Between the inner rings of two 15 × 24 × 5 bearings on a 15 mm aluminium shaft, this part sets the preload of an indoor servo joint: 100 N when it is 0.025 mm shorter than the gap it fills, taken with the bearings' play pushed out. Measured from the front inner ring's rear face, the rear ring begins nominally at 6.8 mm, a distance set by a shoulder of 6061 aluminium between the outer rings; it leaves out the play of the bearings, which have C4 clearance. The inner rings' shoulders are 17.9 mm across, a collar clamps the set with 1.1 kN, and 1,500 are needed a year.

The preload depends on a few hundredths of a millimetre, so length and parallel faces matter most here. I turn the spacer from 6061-T6 tube, nominally 6.8 mm long, and face each one in a collet to its own measured gap less 0.025 mm. The gap is measured with the inner rings pushed toward each other until their play is gone; cut to the shoulder's length less 0.025 mm, the spacer would be too long and the bearings would have no preload. Using the same alloy as the shoulder makes both grow alike with heat; a steel spacer would shift the preload as the motor warms.

The outside is 17.8 mm, just inside the rings' shoulders, so it can't rub on the bearing shields. The bore is 15.05 and slides over the shaft. After chamfers each end face has about 51 mm², so the clamp presses on it with 1,100/51 = 22 MPa, far below yield.

The part in CadQuery (millimetres):

```python
"""Bearing spacer."""

import cadquery as cq

SEAM = 0.1
LEAD_IN = 0.3
BEARING_BORE = 15
ABUTMENT_D = 17.8  # the spacer touches the inner rings only
SPACER_BORE, SPACER_L = BEARING_BORE + 0.05, 6.8

spacer = (
    cq.Workplane("XY")
    .circle(ABUTMENT_D / 2)
    .circle(SPACER_BORE / 2)
    .extrude(SPACER_L)
    .edges("%CIRCLE")
    .edges(cq.selectors.RadiusNthSelector(0))
    .chamfer(LEAD_IN)
    .edges("%CIRCLE")
    .edges(cq.selectors.RadiusNthSelector(-1))
    .chamfer(SEAM)
)

result = spacer
```
